- Rotor shaft of a 3,000 rpm servomotor, 1 N m continuous, 3.2 N m peak.
- Datum: driving tip, z to the rear.
- z 0–30: plain 14 mm end, gripped by a clamp.
- z 30–37: rubber lip seal for 15 mm.
- z 39–50: bearing 6202 (15 mm bore), which locates the rotor, with a DIN 471 15 × 1 circlip in front of it.
- z 76–116: rotor core, bore 16 H7, fitted from the rear.
- z 154–162: bearing 6001 (12 mm bore), from the rear.
- z 166.5–182.5: resolver rotor, bore 10 mm with a flat 4.5 mm from the axis, clamped by a washer and an M8 lock nut, together 10.8 mm long.
- 300 a year.

Strength hardly matters: 3.2 N m in 14 mm is 6 MPa of shear. The order of fitting sets the shape. Diameters fall away from a 19 mm collar at z 50–76, so everything slides on from its own end. The collar's front face seats the locating bearing, its rear face stops the core.

The core's seat is 16.04 mm, a press fit that needs no key, and behind it the shaft drops to 15 mm so the core slides freely until the last 40 mm. The bearing journals are 0.01 mm over size. Behind the rear bearing come the resolver's 9.97 mm seat, with a milled flat that fixes its angle, and the M8 end, to z 195.5.

C45 can be induction-hardened just where the seal's lip runs. The shaft is turned from both ends, and the seats are ground in one holding for true running.

The model, in build123d:

```python
"""Motor shaft."""

from build123d import *

BREAK, LEAD_IN, SEAL_LEAD_IN = 0.3, 0.5, 0.8
SLIP = 0.03
TIGHT_PRESS = 0.04
SEAT_GRIP = 0.01
OUTPUT_BEARING = (25, 52, 15)
FRONT_BEARING = (15, 35, 11)
REAR_BEARING = (12, 28, 8)
INPUT_BEARING = (17, 35, 10)
OUTPUT_JOURNAL, INPUT_JOURNAL, FRONT_JOURNAL, REAR_JOURNAL = (sizes[0] + SEAT_GRIP for sizes in (OUTPUT_BEARING, INPUT_BEARING, FRONT_BEARING, REAR_BEARING))
RING_15 = (15, 14.3, 1, 1.1, 2.2)
MOTOR_X = 138
FRONT_BEARING_X = 147
STATOR_X = 184
LAMINATION_T = 0.5
LAMINATIONS = 80
STACK = LAMINATIONS * LAMINATION_T
MOTOR_SHAFT_D, MOTOR_SHAFT_LENGTH, MOTOR_COLLAR_D, CORE_BORE, MOTOR_SHANK_D = 14, 30, 19, 16, 15
MOTOR_SHAFT_X = MOTOR_X - MOTOR_SHAFT_LENGTH
REAR_BEARING_X = 262
RESOLVER_ROOM_X = 276.5
RESOLVER_SEAT_D = 10
RESOLVER_LENGTH, RESOLVER_FLANGE, RESOLVER_FLAT, MOTOR_SHAFT_END_X = 16, 3, 4.5, 303.5  # a flat clocks its rotor
CLAW_HEEL = 0.5
CLAW_X = RESOLVER_ROOM_X + CLAW_HEEL  # rear face of the resolver stator's flange, 0.5 proud of the motor's end shield, where small screwed claws hold it
RESOLVER_X = CLAW_X - RESOLVER_FLANGE
RESOLVER_ROTOR_X = RESOLVER_X + 0.5


def profile(outside, inside=None):
    """A turned piece's outside and inside, front to rear, from corners (diameter, z) or (diameter, z, chamfer)."""
    inside = inside or [(0, outside[0][1]), (0, outside[-1][1])]
    loop, sides = outside + inside[::-1], ([], [])
    for k, corner in enumerate(loop):
        here, points = Vector(corner[0] / 2, corner[1]), []
        for other in (loop[k - 1], loop[(k + 1) % len(loop)]) if len(corner) == 3 else ():
            point = here + (Vector(other[0] / 2, other[1]) - here).normalized() * corner[2]
            points.append((round(2 * point.X, 3), round(point.Y, 3)))
        sides[k >= len(outside)].extend(points or [corner])
    return sides[0], sides[1][::-1]


def half_section(outside, inside):
    with BuildSketch(Plane.XZ) as section:
        with BuildLine():
            Polyline([(d / 2, z) for d, z in outside + inside[::-1]], close=True)
        make_face()
    return section.sketch


def band(d0, d1, z, width):
    """The section of a groove or a plain ring."""
    return half_section([(max(d0, d1), z), (max(d0, d1), z + width)], [(min(d0, d1), z), (min(d0, d1), z + width)])


def motor_shaft_profile():
    z = lambda x: x - MOTOR_SHAFT_X
    collar, core, shank, resolver = z(FRONT_BEARING_X + FRONT_BEARING[2]), z(STATOR_X), z(STATOR_X + STACK), z(RESOLVER_ROTOR_X)
    thread, end = resolver + RESOLVER_LENGTH - LEAD_IN, z(MOTOR_SHAFT_END_X)
    return profile([(MOTOR_SHAFT_D, 0, LEAD_IN), (MOTOR_SHAFT_D, MOTOR_SHAFT_LENGTH), (FRONT_JOURNAL, MOTOR_SHAFT_LENGTH + 1), (FRONT_JOURNAL, collar),
                    (MOTOR_COLLAR_D, collar, BREAK), (MOTOR_COLLAR_D, core, BREAK), (CORE_BORE + TIGHT_PRESS, core), (CORE_BORE + TIGHT_PRESS, shank - 1),
                    (MOTOR_SHANK_D, shank), (MOTOR_SHANK_D, z(REAR_BEARING_X), BREAK), (REAR_JOURNAL, z(REAR_BEARING_X)), (REAR_JOURNAL, resolver, BREAK),
                    (RESOLVER_SEAT_D - SLIP, resolver), (RESOLVER_SEAT_D - SLIP, thread, BREAK), (8, thread), (8, end, SEAL_LEAD_IN)])


MOTOR_SHAFT_GROOVE_Z = FRONT_BEARING_X - RING_15[3] - MOTOR_SHAFT_X

with BuildPart() as shaft:
    revolve(half_section(*motor_shaft_profile()), Axis.Z)
    revolve(band(RING_15[1], RING_15[0] + 1, MOTOR_SHAFT_GROOVE_Z, RING_15[3]), Axis.Z, mode=Mode.SUBTRACT)
    with Locations((RESOLVER_FLAT - SLIP, 0, RESOLVER_ROTOR_X - MOTOR_SHAFT_X)):
        Box(RESOLVER_SEAT_D, RESOLVER_SEAT_D, RESOLVER_LENGTH, align=(Align.MIN, Align.CENTER, Align.MIN), mode=Mode.SUBTRACT)

result = shaft.part
```
